- First gear of two small gearboxes in a floor robot. One part must serve both.
- Sits on a knurled motor shaft, 2.0 mm across. Datum: the motor's mounting face.
- Gearbox A: the shaft ends at 10 mm, and the mating wheel's teeth lie from 5 to 8 mm.
- Gearbox B: the shaft ends at 8 mm, and the mating wheel's teeth lie from 4.4 to 7.4 mm.
- Free for this part: from 2 to 13.5 mm in gearbox A, and from 2 to 8.9 mm in gearbox B, where the next wheel reaches to 2.65 mm from the shaft's axis.
- Mating wheel in both: acetal, module 0.5, 44 teeth, 20 degrees, profile shift -0.3, axis 14 mm away.
- About 6,600 rpm under load, and 7.7 mN m at the current limit, in both directions.
- Greased, closed box; it should run quietly.
- 200,000 a year.

Module and centre distance fix the tooth count: 2 x 14 / 0.5 - 44 = 12. Twelve teeth at 20 degrees would be undercut, which takes a shift of about (17 - 12) / 17 = 0.29 to avoid. The pinion gets +0.3, which matches the wheel's -0.3 and keeps the 14 mm.

The load is light: 7.7 mN m / 3 mm = 2.6 N, or about 6 MPa in a tooth over the 3 mm of contact. PA6 carries that, and against an acetal wheel it makes an unlike pair, which runs quieter and wears less than acetal on acetal. At 200,000 a year it is moulded.

A length of 5 mm covers the wheel's teeth in both boxes and still sits wholly on the shorter shaft. The bore is 1.95 mm, a press fit that the knurl bites into, with a 0.3 mm chamfer to start it. About 1.5 mm of plastic stays between bore and tooth root.

The part in FreeCAD (millimetres):

```python
"""Pinion. z = 0 is its end toward the motor, 4.2 mm from the mounting face in gearbox A and 2.9 mm in gearbox B."""

import math
import FreeCAD as App
import Part
from FreeCAD import Vector

PINION = (0.5, 12)
SHIFT = 0.3  # profile shift: plus on pinions, minus on wheels


def polar(r, angle):
    return Vector(r * math.cos(math.radians(angle)), r * math.sin(math.radians(angle)), 0)


def teeth(gear, shift):
    """A 20 degree involute outline with a tooth on +x, thinned a tenth of a module for backlash."""
    module, count = gear
    pitch, pressure = module * count / 2, math.radians(20)
    base, tip, root = pitch * math.cos(pressure), pitch + module * (1 + shift), pitch - module * (1.25 - shift)
    foot = base if base > root + 0.1 else root

    def half(r):
        roll = math.acos(min(1, base / r))
        return math.degrees((math.pi / 2 + 2 * shift * math.tan(pressure) - 0.1) / count + math.tan(pressure) - pressure - math.tan(roll) + roll)

    edges, radii = [], (foot, (foot + tip) / 2, tip)
    for k in range(count):
        turn = 360 * k / count
        rise, fall = [[polar(r, turn + way * half(r)) for r in radii[::-way]] for way in (-1, 1)]
        gap = [fall[-1], *[polar(root, a) for a in (turn + half(foot), turn + 360 / count - half(foot)) if foot > root], polar(foot, turn + 360 / count - half(foot))]
        edges += [Part.Arc(*rise).toShape(), Part.makeLine(rise[-1], fall[0]), Part.Arc(*fall).toShape(), *map(Part.makeLine, gap, gap[1:])]
    return Part.Face(Part.Wire(edges))


def hole(d, length, lead):
    """A hole up from z = 0, d across, with a lead-in chamfer at its mouth."""
    bore = Part.makeCylinder(d / 2, length)
    return bore.fuse(Part.makeCone(d / 2 + lead, d / 2, lead))


gear = PINION
length = 5
shaft = 2

pinion = teeth(gear, SHIFT).extrude(Vector(0, 0, length))
pinion = pinion.cut(hole(shaft - 0.05, length, lead=0.3))  # pressed on the motor's shaft

result = pinion.removeSplitter()
Part.show(result)
```
